The cast aluminium base of a robot arm has an opening at the back, 88 mm wide and 158 mm high, through which a fitter reaches the first drive. This part closes it against workshop dust, carries the power inlet and earths the base. From the middle of the opening, the base has M4 threads at x = ±53 mm and y = -86, 0 and 86. A foam gasket lies in a recess round the opening and stands 0.5 mm proud. The inlet has an M20 body with a nut and sits at (0, -45); an M4 earth stud sits at (0, 20). A pulled cable may load the inlet with 100 N. The base's back is 144 mm wide and rises 225 mm above its foot. Each of the 200 arms a year has one.

A flat opening with six threads round it asks for no more than a flat plate, laser-cut with all its holes in one go. At 120 x 190 mm it covers the screws with 7 mm to spare at the sides.

I choose 3 mm of 5052. A pull of 100 N on the inlet, halfway across the 106 mm between the screws, gives 2.7 N m; on the 66 mm or so of metal beside the inlet's hole that is under 30 MPa. The plate also has to press the gasket evenly between screws 86 mm apart along the sides and 106 mm apart at the top and bottom.

The gasket lies in a recess, so the plate comes down metal to metal. Its inside is left unpainted: that face carries the earth from the stud to the base. The outside is painted. The inlet's hole is 20.3 mm, and the M4 holes are 4.5 mm. Corners have a 10 mm radius, and tumbling takes off the laser's burr.

The part in build123d (millimetres):

```python
"""Rear plate."""

from build123d import *

CLEAR = {3: 3.4, 4: 4.5, 5: 5.5, 6: 6.6, 8: 9}
PANEL_W = 120
PANEL_H = 190
PANEL_T = 3
PANEL_R = 10
PANEL_SCREWS = ((53, -86), (53, 0), (53, 86), (-53, 86), (-53, 0), (-53, -86))
INLET_AT, INLET_M, EARTH_AT = (0, -45), 20, (0, 20)

with BuildPart() as plate:
    with BuildSketch():
        RectangleRounded(PANEL_W, PANEL_H, PANEL_R)
    extrude(amount=PANEL_T)
    with Locations(*PANEL_SCREWS, EARTH_AT):
        Hole(CLEAR[4] / 2)
    with Locations(INLET_AT):
        Hole(INLET_M / 2 + 0.15)

result = plate.part
```
